- This plate joins the two ladders of a children's climbing triangle at the top, lets one fold and stops it when open.
- Datum: the top rung's axis, 562 mm above the floor; x to the fixed ladder's side, y up, depth from the plate's inner face.
- Fixed leg: two M6 bolts, heads 14.5 mm, at (30.9, -51.4) and (90.1, -150).
- Pivot: an 8 mm sleeve at (-38.8, -80.1). Its end stands 10.25 mm deep and carries a 12 mm washer, which must not clamp the plate.
- Lock: an M6 stud at (-77.8, -129.4) when open. It swings 61 degrees about the pivot, passing below it. A knob's 22 mm boss comes to rest 7.5 mm deep and must block folding.
- Both legs' outer edges slope at 59 degrees, 35 mm from lines through the datum.
- Nothing above 600 mm from the floor.
- Load: 1,280 N outward at the stud, with a factor of 1.5.
- Indoors, within children's reach; 3,000 a year.

The plate has to be pivot, stop and lock seat at once. I make it of 12 mm plywood, routed from both faces and painted.

A 6.6 mm slot follows the stud's path, 62.9 mm from the pivot. Its ends are the stops for open and folded. At the open end a 22.5 mm seat, 4.5 deep, takes the knob's boss. It is wider than the slot, so a seated boss can't travel along it. A 2 mm cone at the mouth guides the boss in.

Below the seat 7.5 mm of slot wall remains. The stud presses on it with 1,280 / (6 x 7.5) = 28 MPa, or 43 with the factor, which must be tested.

At the pivot a 2 mm counterbore leaves 10 mm of wood, 0.25 less than the sleeve's reach, so the plate stays free to turn.

The sloping edges lie flush with the legs and meet in a 35 mm radius. The lower edge, at -188, leaves 42 mm under the slot. Outer edges are rounded to 3 mm; the narrow slot's are only sanded.

The part in OpenSCAD (millimetres):

```openscad
// Apex plate front.

$fn = 96;
eps = 0.01;

PLATE_T = 12;
EDGE_R = 3;  // on the boards' free edges and openings, but for the narrow lock slot
PLAY = 0.5;  // in every housing and seat, before the coats
LEG_ANGLE = 59;
LEG_W = 70;
PLATE_DROP = 188;  // lower edge below the top rung
PLATE_R = 28;  // and its corners
BOLTS_AT = [60, 175];
FINGER_GAP = 12.5;  // between long and short leg, from open to folded
PIVOT_IN = 8;  // from the short leg's middle toward its inner edge, clear of the first rung
LOCK_AT = 151;  // the lock stud is fast in the short leg, and runs in a slot about the pivot
SLOT_W = 6.6;
FOLD_SHORT = 1;  // degrees: the slot ends before the legs lie parallel, so that play can't close the finger gap
BOLT_HOLE = 7;  // for M6 connector bolts, heads half sunk
BOLT_SINK_D = 15.5;
BOLT_SINK = 1;
PIVOT_SINK = 2;  // the pivot bolt is tightened through a washer on its sleeve nut's end, and leaves the boards play
SLEEVE_HOLE = 8.2;
BOSS_D = 22;
SEAT_D = BOSS_D + PLAY;
SEAT = 4.5;
SEAT_LEAD = 2;  // a cone draws the boss into its seat at the open end of the slot

function polar(length, degrees, start = [0, 0]) = start + length * [cos(degrees), sin(degrees)];

LONG_WAY = -LEG_ANGLE;
SHORT_WAY = 180 + LEG_ANGLE;
SPREAD = 180 - 2 * LEG_ANGLE;
FOLD = SPREAD - FOLD_SHORT;
SHORT_TOP = (LEG_W + FINGER_GAP) / sin(SPREAD);  // centre of the short leg's round end
PIVOT_AT = SHORT_TOP - PIVOT_IN * tan(SPREAD / 2);
PLATE_BOLTS = [for (at = BOLTS_AT) polar(at, LONG_WAY)];
PIVOT = polar(PIVOT_IN, SHORT_WAY + 90, polar(PIVOT_AT, SHORT_WAY));
LOCK = polar(LOCK_AT, SHORT_WAY);
LOCK_R = norm(LOCK - PIVOT);
LOCK_WAY = SHORT_WAY - atan2(PIVOT_IN, LOCK_AT - PIVOT_AT);

tip = LEG_W / 2 / cos(LEG_ANGLE);  // the sloping edges are flush with the legs
half = (tip + PLATE_DROP) / tan(LEG_ANGLE);

// a disc with both rims rounded
module corner(r) {
    rotate_extrude($fn = 360)
        polygon([
            [0, 0],
            for (a = [-90:5:0]) polar(EDGE_R, a, [r - EDGE_R, EDGE_R]),
            for (a = [0:5:90]) polar(EDGE_R, a, [r - EDGE_R, PLATE_T - EDGE_R]),
            [0, PLATE_T],
        ]);
}

module plate() {
    corner_x = half - PLATE_R / tan(LEG_ANGLE / 2);
    hull() {
        corner(LEG_W / 2);
        for (x = [-corner_x, corner_x])
            translate([x, PLATE_R - PLATE_DROP, 0])
                corner(PLATE_R);
    }
}

// the slot's ends stop the ladder, open and folded
module slot() {
    inner = LOCK_R - SLOT_W / 2;
    outer = LOCK_R + SLOT_W / 2;
    folded = LOCK_WAY + FOLD;
    steps = 64;
    translate([0, 0, -eps])
        linear_extrude(PLATE_T + 2 * eps)
            polygon([
                for (i = [0:steps]) polar(outer, LOCK_WAY + FOLD * i / steps, PIVOT),
                for (a = [5:5:175]) polar(SLOT_W / 2, folded + a, polar(LOCK_R, folded, PIVOT)),
                for (i = [0:steps]) polar(inner, folded - FOLD * i / steps, PIVOT),
                for (a = [185:5:355]) polar(SLOT_W / 2, LOCK_WAY + a, LOCK),
            ]);
}

module seat() {
    translate([LOCK.x, LOCK.y, PLATE_T])
        rotate_extrude()
            polygon([
                [0, eps],
                [SEAT_D / 2 + SEAT_LEAD, eps],
                [SEAT_D / 2 + SEAT_LEAD, 0],
                [SEAT_D / 2, -SEAT_LEAD],
                [SEAT_D / 2, -SEAT],
                [0, -SEAT],
            ]);
}

module sunk_hole(at, d, sink_d, sink) {
    translate([at.x, at.y, -eps])
        cylinder(d = d, h = PLATE_T + 2 * eps);
    translate([at.x, at.y, PLATE_T - sink])
        cylinder(d = sink_d, h = sink + eps);
}

difference() {
    plate();
    for (at = PLATE_BOLTS)
        sunk_hole(at, BOLT_HOLE, BOLT_SINK_D, BOLT_SINK);
    sunk_hole(PIVOT, SLEEVE_HOLE, BOLT_SINK_D, PIVOT_SINK);
    slot();
    seat();
}
```
